- Guides one of two vertical 16 mm rods that slide through a router's carriage.
- Datum: rod axis and the housing's mid-height.
- Takes two ball bushes LM16UU, 28 mm outside and 37 mm long, each with ring grooves 27 mm in diameter and 26.5 mm over both. They should stand as far apart as the room allows.
- Bolts to a flat face 28 mm behind the axis, 37 mm wide and 90 mm high; M5 screws from behind, on 25 mm across by 74 mm up.
- Room: an upright passes 20 mm to one side of the axis; on the same side, from 10 mm in front of the axis forward, the spindle's clamp passes at 18.5 mm; a cross member rises to 46 mm below mid-height.
- Load: about 55 N sideways on the lower bush and 45 N the opposite way on the upper.
- The bushes must not creep out of their seats over years of use.
- Wood dust, room temperature. 20 a year.

Bush spacing decides how steady the rod is, so the housing uses the height there is: 90 mm, ending 1 mm short of the rising cross member. The bushes go in from both ends, with their centres 53 mm apart and a shoulder 1 mm high between them.

The front is round at 18.5 mm radius. That clears the upright by 1.5 mm and the corner of the spindle's clamp by 2.5 mm, where a square front would rub, and leaves 4.5 mm of wall round the bushes. The back is a flat block with four M5 inserts.

PETG is tough enough for 55 N. Printed on end, the bores come out round, but not to size, so each seat is bored to 27.92 mm for a light press. A press in plastic relaxes, so a hole from behind meets the inner groove of each bush, 14 mm from mid-height. An M3 insert there takes a cone-point screw that locks the bush.

The part in CadQuery (millimetres):

```python
"""Z housing."""

import cadquery as cq

CLEAR = {2: 2.4, 3: 3.4, 4: 4.5, 5: 5.5, 6: 6.6}  # clearance holes
INSERT_L = {3: 6, 4: 8, 5: 10}  # heat-set inserts, in holes of d + 1
LEAD_IN = 0.5
PRESS = 0.08
PLATE_T = 8
BUSH_D = 28
BUSH_L = 37
GROOVE_W = 1.6
GROOVE_SPAN = 26.5
Z_Y = -54
HOUSING_W, HOUSING_H, HOUSING_HOLES, RISER_T = 37, 90, (25, 74), 22
HOUSING_BACK = -Z_Y - PLATE_T / 2 - RISER_T
SIDES = (1, -1)  # upper, then lower

KEEPER_HOLES = [(s * (HOUSING_H - BUSH_L - GROOVE_SPAN + GROOVE_W) / 2, 0) for s in SIDES]

housing = (
    cq.Workplane("XY")
    .moveTo(-HOUSING_W / 2, 0)
    .threePointArc((0, -HOUSING_W / 2), (HOUSING_W / 2, 0))
    .lineTo(HOUSING_W / 2, HOUSING_BACK)
    .lineTo(-HOUSING_W / 2, HOUSING_BACK)
    .close()
    .extrude(HOUSING_H / 2, both=True)
)

# a seat for a bush at each end, and a shoulder between them
r, step = (BUSH_D - PRESS) / 2, HOUSING_H / 2 - BUSH_L
half = [(r - 1, step - 0.5), (r, step + 0.5), (r, HOUSING_H / 2 - LEAD_IN), (r + LEAD_IN, HOUSING_H / 2), (0, HOUSING_H / 2)]
bore = (
    cq.Workplane("XZ")
    .polyline(half + [(x, -z) for x, z in half[::-1]])
    .close()
    .revolve(360, (0, 0), (0, 1))
)
housing = housing.cut(bore)

back = cq.Workplane("ZX", origin=(0, HOUSING_BACK, 0))
housing = (
    housing.copyWorkplane(back)
    .rarray(HOUSING_HOLES[1], HOUSING_HOLES[0], 2, 2)
    .hole(6, INSERT_L[5] + 2)
)
housing = (
    housing.copyWorkplane(back)
    .pushPoints(KEEPER_HOLES)
    .cboreHole(CLEAR[3], 4, INSERT_L[3] + 2, HOUSING_BACK)
)

result = housing
```
